- A plastic cooling fan sits on the end of a pump's motor shaft. This bush is its core: it carries the fan, and passes the end screw's clamping force on to the crank parts behind.
- Datum: outer face of the counterweight, on which the bush stands.
- Shaft: 12 mm, ending 9 mm beyond the datum. Its key is 4 mm wide, stands to 7.5 mm from the axis and reaches 6 mm into the bush.
- Outer end: a steel washer 19 mm across, under an M5 screw that pulls about 6 kN. The washer must not touch the shaft.
- Fan: glass-filled nylon moulded round the bush, with a hub 25 mm across and 10 mm long. It must neither turn nor slide on the bush.
- Speed 1,400 rpm, in warm air.
- Two per pump, so 4,000 a year.

Six kilonewtons go through this part for the pump's whole life. Nylon would creep under that and the crank would come loose, so the bush is steel: 11SMnPb30, turned from bar, broached and blackened.

- **Length, 10 mm:** the shaft ends at 9 mm, so the washer has 1 mm of air below it and clamps the bush.
- **Outside, 20 mm:** it supports the whole 19 mm washer and leaves 2.5 mm of nylon in the hub.
- **Waist, 18.5 mm across and 2 mm wide at mid-length:** nylon fills it and keeps the fan from sliding off. The outside is knurled against turning.
- **Bore:** 12 mm, with a 4 mm keyway to 7.8 mm from the axis, 0.3 mm clear of the key's top.

The waist is the weakest section. Less the keyway it has about 148 mm², so 6,000/148 = 41 MPa, which this steel carries easily. Over the keyway's corners 1.2 mm of steel remains there.

The model, in OpenSCAD:

```openscad
// Fan bush. Knurled outside, which isn't drawn, and moulded into the fan: the shaft's screw clamps the crank through steel.

$fn = 96;

SHAFT_D = 12;
KEY_W = 4;
KEYWAY_TO = 7.8;
FAN_HUB_L = 10;
BUSH_D = 20;
BUSH_WAIST_D = 18.5;
BUSH_WAIST_W = 2;

eps = 0.01;


module keyed_bore() {
    circle(d = SHAFT_D);
    translate([0, -KEY_W / 2])
        square([KEYWAY_TO, KEY_W]);
}


module bush_body() {
    r = BUSH_D / 2;
    waist = BUSH_WAIST_D / 2;
    low = (FAN_HUB_L - BUSH_WAIST_W) / 2;
    high = (FAN_HUB_L + BUSH_WAIST_W) / 2;
    rotate_extrude()
        polygon([
            [0, 0], [r, 0], [r, low], [waist, low],
            [waist, high], [r, high], [r, FAN_HUB_L], [0, FAN_HUB_L]
        ]);
}


difference() {
    bush_body();
    translate([0, 0, -eps])
        linear_extrude(FAN_HUB_L + 2 * eps)
            keyed_bore();
}
```
